Design the tread for an AGV's drive wheel. The rim is a plain steel cylinder, 150 mm in diameter and 65 mm wide, and the finished wheel has to be 180 mm across, because the vehicle measures its distance by it.

The wheel carries 3000 N, 4800 N over a bump, and pulls with 667 N steadily and 2000 N when starting. Top speed is 1.35 m/s. It runs indoors on smooth concrete that is dusty and now and then wet, and it scrubs sideways whenever the vehicle turns on the spot. It mustn't mark the floor. Worn wheels are swapped complete with their rim. Volume is 400 a year.

Pivoting on the spot wears a tread faster than rolling does, so I choose polyurethane rubber of 92 Shore A, which resists abrasion, leaves no black marks and carries the load without much squash. It fills the 15 mm between rim and running diameter over the full 65 mm.

The tread is poured and cured on the blasted and primed rim. The bond covers 150π x 65 = 30,600 mm², so the 2400 N of peak pull at that radius averages under 0.1 MPa and no mechanical key is needed. Pouring also suits 400 a year, as the mould sees little pressure.

Both shoulders are rounded 6 mm, so that a scrubbing wheel doesn't tear at a sharp edge. Sixty vee grooves of each hand cross the tread at 30 degrees to the axle and give dust and water a way out. They are only 0.8 mm deep, which keeps the tread blocks stiff; the pattern is gone after that much wear. The mould is split into four segments so that it draws out of them.

The part in FreeCAD (millimetres):

```python
"""Tyre."""

import math
import FreeCAD as App
import Part
from FreeCAD import Vector

TYRE_D, TYRE_W, TYRE_SHOULDER = 180, 65, 6
TREAD_GROOVES, TREAD_ANGLE, TREAD_DEPTH = 60, 30, 0.8
RIM_D = 150

ORIGIN, X_AXIS, Z_AXIS = Vector(0, 0, 0), Vector(1, 0, 0), Vector(0, 0, 1)


def tread_groove():
    """One vee groove across the tread, on the arc that follows the tread at the groove's angle."""
    arc = TYRE_D / 2 / math.sin(math.radians(TREAD_ANGLE)) ** 2
    half = math.degrees(TYRE_W / 2 / math.cos(math.radians(TREAD_ANGLE)) / arc)
    vee = Part.Face(Part.makePolygon([
        Vector(arc - TREAD_DEPTH, 0, 0),
        Vector(arc + TREAD_DEPTH, 0, -2 * TREAD_DEPTH),
        Vector(arc + TREAD_DEPTH, 0, 2 * TREAD_DEPTH),
        Vector(arc - TREAD_DEPTH, 0, 0),
    ]))
    groove = vee.rotated(ORIGIN, Z_AXIS, -half).revolve(ORIGIN, Z_AXIS, 2 * half)
    return groove.translated(Vector(TYRE_D / 2 - arc, 0, 0))


def make_tyre():  # polyurethane of 92 Shore A, cast on the rim
    groove = tread_groove()
    r_in, r_out = RIM_D / 2, TYRE_D / 2
    r_side = r_out - TYRE_SHOULDER
    bend = TYRE_SHOULDER * math.sqrt(0.5)
    low, high = TYRE_SHOULDER, TYRE_W - TYRE_SHOULDER
    half = Part.Wire([
        Part.LineSegment(Vector(r_in, 0, 0), Vector(r_side, 0, 0)).toShape(),
        Part.Arc(Vector(r_side, 0, 0), Vector(r_side + bend, 0, low - bend), Vector(r_out, 0, low)).toShape(),
        Part.LineSegment(Vector(r_out, 0, low), Vector(r_out, 0, high)).toShape(),
        Part.Arc(Vector(r_out, 0, high), Vector(r_side + bend, 0, high + bend), Vector(r_side, 0, TYRE_W)).toShape(),
        Part.LineSegment(Vector(r_side, 0, TYRE_W), Vector(r_in, 0, TYRE_W)).toShape(),
        Part.LineSegment(Vector(r_in, 0, TYRE_W), Vector(r_in, 0, 0)).toShape(),
    ])
    tyre = Part.Face(half).revolve(ORIGIN, Z_AXIS, 360)
    for hand in (1, -1):
        slanted = groove.rotated(ORIGIN, X_AXIS, hand * (90 - TREAD_ANGLE))
        slanted = slanted.translated(Vector(0, 0, TYRE_W / 2))
        tyre = tyre.cut([slanted.rotated(ORIGIN, Z_AXIS, 1 + i * 360 / TREAD_GROOVES) for i in range(TREAD_GROOVES)])
    return tyre.removeSplitter()


result = make_tyre()
Part.show(result)
```
